The wiring room in the side of a robot's cast turret needs a cover that also carries the main harness plug. Coordinates run forward from the turret's axis and up from the floor, in mm. The milled rim has the corners (−106, 186), (75, 186), (142, 221), (142, 279), (90, 301), (−69, 301), (−94, 278) and (−106, 278), with M5 threads at (45, 296), (136, 225), (15, 191), (−100, 192) and (−100, 272). Inside, the plug's foot has two M5 threads 36 mm apart, centred on (7, 242). Outside, a cable saddle with two 5.5 mm holes, also 36 mm apart, is centred on (35, 252). Both pairs lie on lines at 110 degrees to the forward direction. Hand forces on the plug and the pull of moving cables act on the cover. The plug carries the motors' 220 V, so the cover must be earthed to the turret. Dust and spatter must stay out (IP54); 300 a year.

One flat plate does both jobs, so the plug can be wired on the bench and fitted together with its cover. It is laser cut from 3 mm DC01, tumbled and powder coated. No bends are needed, because the rim is milled flat and the plate can be bedded on it in sealant.

The outline follows the eight-sided rim and stands 0.5 mm outside it, with 3.5 mm radii at its outer corners, about 249 × 116 mm overall. Five 5.5 mm holes match the rim's threads.

Two more 5.5 mm holes let screws from outside reach the plug's foot, so the foot lies directly on the plate's inner face. The last pair takes the saddle, with nuts behind. These four holes open into the wiring room, so sealant also goes under their screw heads and under the saddle's feet. Both pairs keep the same 110 degree slant, and the saddle's centre is 28 mm ahead of the plug's, so the holes stay apart. All nine are plain clearance holes, so their bores need no masking. But coated all over and bedded in sealant, the cover would have no sure earth. So before coating, a ring 12 mm across is masked on the outer face round the hole at (−100, 192), and that screw gets a serrated lock washer, 10 mm across, under its head. The washer bites into the bare steel, and the screw joins the cover to the turret through its thread, which must be kept free of paint and sealant. Once the screw is tight, sealant round the washer keeps the bare steel from rusting.

The part in FreeCAD (millimetres):

```python
"""Turret side cover, drawn flat with its inner face on z = 0: x runs forward from the turret's axis, y up from the floor."""

import math
import FreeCAD as App
import Part
from FreeCAD import Vector

CLEARANCE = {3: 3.4, 4: 4.5, 5: 5.5, 6: 6.6, 8: 9, 10: 11, 14: 15.5}


def polar(radius, angle, centre=(0, 0)):
    return (centre[0] + radius * math.cos(math.radians(angle)), centre[1] + radius * math.sin(math.radians(angle)))


def ring(diameter, count, start=0, centre=(0, 0)):
    return [polar(diameter / 2, start + 360 * k / count, centre) for k in range(count)]


def rounded(corners, radius, grow=0):
    """The face of a polygon given anticlockwise, grown and with its corners rounded."""
    arcs = []
    for k, corner in enumerate(corners):
        here = Vector(*corner)
        come = (here - Vector(*corners[k - 1])).normalize()
        go = (Vector(*corners[(k + 1) % len(corners)]) - here).normalize()
        turn = 1 if come.cross(go).z > 0 else -1
        r = turn * (radius + turn * grow)  # negative in a hollow
        n_come, n_go = Vector(come.y, -come.x), Vector(go.y, -go.x)
        centre = here + (n_come + n_go) * ((grow - r) / (1 + come.dot(go)))
        middle = (n_come + n_go).normalize()
        arcs.append((centre + n_come * r, centre + middle * r, centre + n_go * r))
    edges = []
    for k, (start, middle, end) in enumerate(arcs):
        edges.append(Part.Arc(start, middle, end).toShape())
        edges.append(Part.LineSegment(end, arcs[(k + 1) % len(arcs)][0]).toShape())
    return Part.Face(Part.Wire(edges))


PLATE = 3
SIDE_BOX = [(-106, 186), (75, 186), (142, 221), (142, 279), (90, 301), (-69, 301), (-94, 278), (-106, 278)]
SMALL_CLAMP = (18, 36)
COVER_CLAMP_AT, COVER_CLAMP_TILT = (35, 252), 110
SIDE_COVER_SCREWS = [(45, 296), (136, 225), (15, 191), (-100, 192), (-100, 272)]
TURRET_PLUG_SCREWS = ring(36, 2, COVER_CLAMP_TILT, (7, 242))
COVER_CLAMP_SCREWS = ring(SMALL_CLAMP[1], 2, COVER_CLAMP_TILT, COVER_CLAMP_AT)

outline = rounded(SIDE_BOX, 3, 0.5)
openings = [
    Part.makeCylinder(CLEARANCE[5] / 2, PLATE + 2, Vector(x, y, -1))
    for x, y in SIDE_COVER_SCREWS + TURRET_PLUG_SCREWS + COVER_CLAMP_SCREWS
]  # the outer face stays bare, 12 across, round the rim's hole at (-100, 192), whose screw earths the cover

result = outline.extrude(Vector(0, 0, PLATE)).cut(openings)
Part.show(result)
```
